- Closes the back of a robot's control cabinet and carries about 3 kg of electrics.
- Positions are (right, up) in mm, seen from behind, from the centre line at floor level.
- It lies against the edges of the cabinet's floor plate, 100 to 120 up, and of its deck, 835 to 850 up, both 484 mm wide. M5 threads in these edges at -165, 0 and 165, at heights 110 and 842.5.
- Two 120 mm fans at (±110, 260), each with four M5 screws on a 105 mm square. They blow in; the air must leave near the top.
- Mounting rail: M5 at (±190, 640).
- Mains inlet, 34 x 56 mm, at (130, 480), with M5 screws 30 mm to each side.
- Three M32 cable glands at (-180, 480), (-50, 480) and (50, 480). Cable hook: M5 at (-225, 520).
- An earth stud, and two pins that hang the panel on the cabinet while its screws are out, are welded on inside.
- Fingers must not get in.
- 20 a year.

Everything on this panel is a hole, so it stays a flat laser-cut sheet. DC01 steel takes the welded stud and pins, and 1.5 mm carries 3 kg of electrics between six screws. At 20 a year, a changed opening costs only a new cutting file.

The sheet covers both edges and the opening between them, 484 x 750 mm in all. Its edge screws pass 6 mm holes, which give M5 some play against the cabinet's threads. The fittings have 5.5 mm holes, and the glands 32.4 mm.

Each fan blows through nine slots of 84 x 6 mm, and 25 slots of 60 x 6 mm let the air out at a height of 770 mm. Both groups come to about 8,900 mm², so the outlet doesn't throttle the fans. The 6 mm width keeps fingers out, and bars of 4 and 6 mm remain between the slots.

Powder coating follows the welding. The earth stud's thread and seat are masked for it, as paint there would insulate the panel from its earth lead.

The model, in build123d:

```python
"""Rear panel."""

from collections import namedtuple
from build123d import *

ARM_CABLE_D = 10
DECK_Z, DECK_T, CABINET, CORNER_CUT = 850, 15, 600, 58
BALLAST_Z = 100
BALLAST_T = 20
PANEL_T, PANEL_SCREWS = 1.5, (-165, 0, 165)
Gland = namedtuple("Gland", "thread length flats height bore")
ARM_GLAND = Gland(32, 12, 36, 28, ARM_CABLE_D)
HOOK_AT = (-225, 520)
ENTRY_Y = {"near": -180, "top": -50, "far": 50}
ENTRY_Z = 480
RAIL_Z, FAN_Y, FAN_Z, INLET_AT = 640, 110, 260, (130, 480)
CUT = Mode.SUBTRACT


def oblong(w, h, x=0, y=0):
    return [(x - w / 2, y - h / 2), (x + w / 2, y - h / 2), (x + w / 2, y + h / 2), (x - w / 2, y + h / 2)]


PANEL_POINTS = [(v, z) for z in (BALLAST_Z + BALLAST_T / 2, DECK_Z - DECK_T / 2) for v in PANEL_SCREWS]
FAN_SCREWS, RAIL_SCREWS, INLET_SCREWS = oblong(105, 105), (-190, 190), (-30, 30)
rear = True

with BuildPart() as part:
    with BuildSketch():
        with Locations((0, (DECK_Z + BALLAST_Z) / 2)):
            RectangleRounded(CABINET - 2 * CORNER_CUT, DECK_Z - BALLAST_Z, 2)
        with Locations(*PANEL_POINTS):
            Circle(3, mode=CUT)
        if rear:  # fans, outlet slots, rail, cable entries and mains inlet
            for y in (-FAN_Y, FAN_Y):
                with Locations((y, FAN_Z)):
                    with GridLocations(10, 0, 9, 1):
                        SlotOverall(84, 6, rotation=90, mode=CUT)
                    with Locations(*FAN_SCREWS):
                        Circle(2.75, mode=CUT)
            with Locations((0, 770)), GridLocations(12, 0, 25, 1):
                SlotOverall(60, 6, rotation=90, mode=CUT)
            with Locations(*((y, RAIL_Z) for y in RAIL_SCREWS), *((INLET_AT[0] + v, INLET_AT[1]) for v in INLET_SCREWS), HOOK_AT):
                Circle(2.75, mode=CUT)
            with Locations(*((y, ENTRY_Z) for y in ENTRY_Y.values())):
                Circle(ARM_GLAND.thread / 2 + 0.2, mode=CUT)
            with Locations(INLET_AT):
                RectangleRounded(35, 57, 3, mode=CUT)
    extrude(amount=PANEL_T)

result = part.part
```
